- First gear of a 12 V actuator's drive, on the motor's shaft: 5,500 rpm both ways, 0.07 N m at rating, about 0.09 N m at peak.
- Datum: the motor's mounting face. The 3.175 mm plain shaft ends 12 mm in front of it, and a boss stands 3 mm high round the shaft.
- Mating wheel: 39 teeth, module 0.5, 20°, profile shift -0.4, sintered steel, 4 mm wide, from 7.2 to 11.2 mm in front of the face, axis 12.5 mm away.
- Ratio wanted: about 3.5 to 1.
- The motor goes in with this part already on it, through a 13 mm hole.
- Greased once; 50,000 a year.

Eleven teeth give 39:11 = 3.55 at the 12.5 mm centre distance. So few teeth would be undercut without a profile shift of about 0.35, so the pinion is shifted out by 0.4, which matches the wheel.

The shaft is plain, so the pinion is pressed on: a 3.16 mm bore on 3.175 mm. Only 0.75 mm of steel is left between bore and tooth roots, and the press fit puts about 730 MPa of hoop stress there. That rules out sintered steel. The pinion is turned and hobbed from 42CrMo4 bar, hardened, and honed in the bore to hold the fit.

It is 6 mm long, 1.2 mm and 0.8 mm beyond the wheel's two faces, so axial play never shortens the mesh. At 6.9 mm over the teeth it passes the 13 mm hole. One bore mouth is chamfered to start it on the shaft.

The model, in build123d:

```python
"""Motor pinion. z = 0 is its end at the shaft's tip, 12 mm in front of the motor's mounting face; z runs toward the motor, so the chamfered mouth faces it."""

import math
from build123d import *

STAGE_1 = (0.5, 11, 39)
SHIFT, BACKLASH = 0.4, 0.1
PINION_L = 6
PINION_BORE = 3.16
UP = (Align.CENTER, Align.CENTER, Align.MIN)


def polar(r, angle, x=0):
    return x + r * math.cos(math.radians(angle)), r * math.sin(math.radians(angle))


def gear_outline(module, teeth, pinion):
    """Involute teeth of 20 degrees, two arcs to a flank, with round roots. Pinions are shifted out; wheels are shifted in and carry the backlash."""
    shift, play = (SHIFT, 0) if pinion else (-SHIFT, BACKLASH)
    pressure, pitch = math.radians(20), module * teeth / 2
    base, tip, root = pitch * math.cos(pressure), pitch + module * (1 + shift), pitch - module * (1.25 - shift)
    foot = root + module / 4

    def half_tooth(r):
        roll = math.acos(min(base / r, 1))
        return math.degrees((module * (math.pi / 2 + 2 * shift * math.tan(pressure)) - play) / (2 * pitch) + math.tan(pressure) - pressure - math.tan(roll) + roll)

    radii = [foot + (tip - foot) * k / 4 for k in range(5)]
    with BuildSketch() as outline:
        with BuildLine():
            for k in range(teeth):
                middle, step = k * 360 / teeth, 360 / teeth
                rising = [polar(r, middle - half_tooth(r)) for r in radii]
                falling = [polar(r, middle + half_tooth(r)) for r in reversed(radii)]
                tooth = [*rising, polar(tip, middle), *falling, polar(root, middle + step / 2), polar(foot, middle + step - half_tooth(foot))]
                for start in range(0, len(tooth) - 1, 2):
                    ThreePointArc(*tooth[start:start + 3])
        make_face()
    return outline.sketch


def turned(*profile):
    """A solid of revolution about Z from (radius, z) points."""
    with BuildPart() as solid:
        with BuildSketch(Plane.XZ):
            Polygon(*profile, align=None)
        revolve(axis=Axis.Z)
    return solid.part


def lead_in(d, z, inward, size=0.3):
    """The chamfer at a bore's mouth; the bore runs toward inward, 1 or -1."""
    return turned((0, z), (d / 2 + size, z), (d / 2 - 0.1, z + inward * (size + 0.1)), (0, z + inward * (size + 0.1)))


with BuildPart() as pinion:
    extrude(gear_outline(*STAGE_1[:2], True), PINION_L)
    Cylinder(PINION_BORE / 2, PINION_L, align=UP, mode=Mode.SUBTRACT)
    add(lead_in(PINION_BORE, PINION_L, -1), mode=Mode.SUBTRACT)

result = pinion.part
```
